A motion simulator's electrics need an indoor housing with a separate lid, 12 a year. Datum: centre of the underside, x forward, z up. It stands on two bars with M8 threads at x = -600 and 580, y = ±300. Inside, a 1,220 × 610 mm plate, 127 kg with its units, rests at z = 12 on eight spacers (x = -540, -150, 130, 450; y = ±290); cables reach z = 245. The aft wall takes a 600 × 200 mm panel centred at z = 118, whose sockets need 550 × 160 mm free; its M4 screws are at y = ±288, z = 33, 118 and 203. The right wall carries two 120 mm fans (x = -570, -435; z = 130; screws on a 105 mm square), a 480 × 180 mm resistor cooled from behind (x = 0, z = 130; M6 at ±255, ±60; cable glands through the wall at x = 218, 24 mm at z = 170 and 12 mm at z = 130) and a switch (x = 340, z = 165; 8 mm shaft, M4 at ±34, ±34). The fans move 220 m³/h against 650 W. The lid's M4 screws enter both long walls at x = -500, 0 and 500, z = 235, and an M6 earth stud sits in the right wall at x = -70, z = 36.

At twelve a year this is laser and press-brake work: a tray of 2 mm DC01 with four walls folded up, 1,300 × 700 mm and 246 mm high, just above the cables. The inside bend radius is 2 mm, and the end walls close over the long ones.

The floor spans 1,180 mm between the bars, so the long walls work as beams. The load's 1,246 N × 1,180 / 8 = 184 N m gives about 5 MPa in them. The spacers stand 60 mm from these walls, which keeps the thin floor from sagging.

The air warms by 650 / (0.061 × 1.2 × 1,005) = 9 K. It leaves through 30 slots of 120 × 10 mm: six each in the left and front walls, and eighteen behind the resistor. Their 0.035 m² keeps the air at 1.7 m/s. The aft window is smaller than its panel all round, so the panel covers the cut edge.

The part in CadQuery (millimetres):

```python
"""Cabinet."""

import cadquery as cq

TIE_R = 690
BEARER_X = (-490, TIE_R)
CABINET_BOLT_Y = 300
CABINET_X, CABINET_L, CABINET_W, CABINET_H, SHEET_T, SHEET_R = 110, 1300, 700, 246, 2, 2
LID_BOLTS = (-500, 0, 500)
LID_BOLT_Z = 235
VENT_X, VENT_Z, VENT_L, VENT_W, VENT_PITCH, VENTS = 130, 130, 120, 10, 26, 6
FANS_X = (-570, -435)
FAN_PITCH = 105
FAN_HOLE = 114
OUTLETS_X = (-140, 0, 140)
RESISTOR_BOLTS, RESISTOR_GLANDS = [(x, z) for x in (-255, 255) for z in (-60, 60)], [(218, 40, 24), (218, 0, 12)]  # glands: x, z, diameter
EARTH_X = -70
EARTH_Z = 36
STUD_HOLE = 6
CLINCH_HOLE = 5.4
ISOLATOR_X = 340
ISOLATOR_Z = 165
ISOLATOR_HOLE = 12
ISOLATOR_BOLTS = [(x, y) for x in (-34, 34) for y in (-34, 34)]
WINDOW_W = 550
WINDOW_H = 160
PANEL_Z = 118
PANEL_BOLTS = [(y, z) for y in (-288, 288) for z in (-85, 0, 85)]
MOUNT_BOLTS = [(x, y) for x in (-540, -150, 130, 450) for y in (-290, 290)]
CLEAR = {3: 3.4, 4: 4.5, 5: 5.5, 6: 6.6, 8: 9, 10: 11, 12: 13.5}


def make_channel(plane, across, along, height):
    """A floor with two opposite walls folded up."""
    bend = SHEET_T + SHEET_R
    outer = across / 2
    inner = outer - SHEET_T
    flat = outer - bend
    return (
        cq.Workplane(plane)
        .moveTo(-outer, height)
        .lineTo(-outer, bend)
        .tangentArcPoint((-flat, 0), relative=False)
        .lineTo(flat, 0)
        .tangentArcPoint((outer, bend), relative=False)
        .lineTo(outer, height)
        .lineTo(inner, height)
        .lineTo(inner, bend)
        .tangentArcPoint((flat, SHEET_T), relative=False)
        .lineTo(-flat, SHEET_T)
        .tangentArcPoint((-inner, bend), relative=False)
        .lineTo(-inner, height)
        .close()
        .extrude(along / 2 - bend, both=True)
    )


def make_tray(length, width, height):
    """A floor with four walls folded up; the end walls close over the long ones, above a relief."""
    bend = SHEET_T + SHEET_R
    tray = cq.Workplane("XY")
    for plane, across, along, lap in (("YZ", width, length, SHEET_R - 0.5), ("XZ", length, width, bend)):
        side = (across - SHEET_T) / 2
        middle = height / 2 + bend
        walls = (
            cq.Workplane(plane)
            .pushPoints([(-side, middle), (side, middle)])
            .rect(SHEET_T, height - 2 * bend)
            .extrude(along / 2 - bend + lap, both=True)
        )
        channel = make_channel(plane, across, along, height).union(walls)
        tray = channel if not tray.solids().vals() else tray.union(channel)
    return tray


CABINET_BOLTS = [(x - CABINET_X, s * CABINET_BOLT_Y) for x in BEARER_X for s in (-1, 1)]
FAN_SPOTS = [(a * FAN_PITCH / 2, b * FAN_PITCH / 2) for a in (-1, 1) for b in (-1, 1)]
VENT_ROWS = [VENT_Z + (i - (VENTS - 1) / 2) * VENT_PITCH for i in range(VENTS)]
STANDOFF_HOLE = 8.7

lid_holes = (
    cq.Workplane("XZ")
    .pushPoints([(x, LID_BOLT_Z) for x in LID_BOLTS])
    .circle(CLINCH_HOLE / 2)
    .extrude(CABINET_L, both=True)
)

back_vents = (
    cq.Workplane("XZ")
    .pushPoints([(VENT_X, z) for z in VENT_ROWS])
    .slot2D(VENT_L, VENT_W)
    .extrude(-CABINET_L)
)

end_vents = (
    cq.Workplane("YZ")
    .pushPoints([(0, z) for z in VENT_ROWS])
    .slot2D(VENT_L, VENT_W)
    .extrude(CABINET_L)
)

window = (
    cq.Workplane("YZ")
    .center(0, PANEL_Z)
    .rect(WINDOW_W, WINDOW_H)
    .extrude(-CABINET_L)
    .edges("|X")
    .fillet(6)
)

panel_holes = (
    cq.Workplane("YZ")
    .pushPoints([(y, PANEL_Z + z) for y, z in PANEL_BOLTS])
    .circle(CLINCH_HOLE / 2)
    .extrude(-CABINET_L)
)

floor_holes = (
    cq.Workplane("XY")
    .pushPoints(CABINET_BOLTS)
    .circle(CLEAR[8] / 2)
    .pushPoints(MOUNT_BOLTS)
    .circle(STANDOFF_HOLE / 2)
    .extrude(SHEET_T)
)

outlets = (
    cq.Workplane("XZ")
    .pushPoints([(x, z) for x in OUTLETS_X for z in VENT_ROWS])
    .slot2D(VENT_L, VENT_W)
    .extrude(CABINET_L)
)

fan_holes = (
    cq.Workplane("XZ")
    .pushPoints([(x, VENT_Z) for x in FANS_X])
    .circle(FAN_HOLE / 2)
    .pushPoints([(x + u, VENT_Z + v) for x in FANS_X for u, v in FAN_SPOTS])
    .circle(CLEAR[4] / 2)
    .extrude(CABINET_L)
)

resistor_holes = (
    cq.Workplane("XZ")
    .pushPoints([(x, VENT_Z + z) for x, z in RESISTOR_BOLTS])
    .circle(CLEAR[6] / 2)
)
for x, z, d in RESISTOR_GLANDS:
    resistor_holes = resistor_holes.pushPoints([(x, VENT_Z + z)]).circle((d + 1) / 2)
resistor_holes = resistor_holes.extrude(CABINET_L)

isolator_and_earth_holes = (
    cq.Workplane("XZ")
    .pushPoints([(EARTH_X, EARTH_Z)])
    .circle(STUD_HOLE / 2)
    .pushPoints([(ISOLATOR_X, ISOLATOR_Z)])
    .circle(ISOLATOR_HOLE / 2)
    .pushPoints([(ISOLATOR_X + x, ISOLATOR_Z + z) for x, z in ISOLATOR_BOLTS])
    .circle(CLEAR[4] / 2)
    .extrude(CABINET_L)
)

result = (
    make_tray(CABINET_L, CABINET_W, CABINET_H)
    .cut(back_vents)
    .cut(end_vents)
    .cut(outlets)
    .cut(window)
    .cut(lid_holes)
    .cut(panel_holes)
    .cut(floor_holes)
    .cut(fan_holes)
    .cut(resistor_holes)
    .cut(isolator_and_earth_holes)
)
```
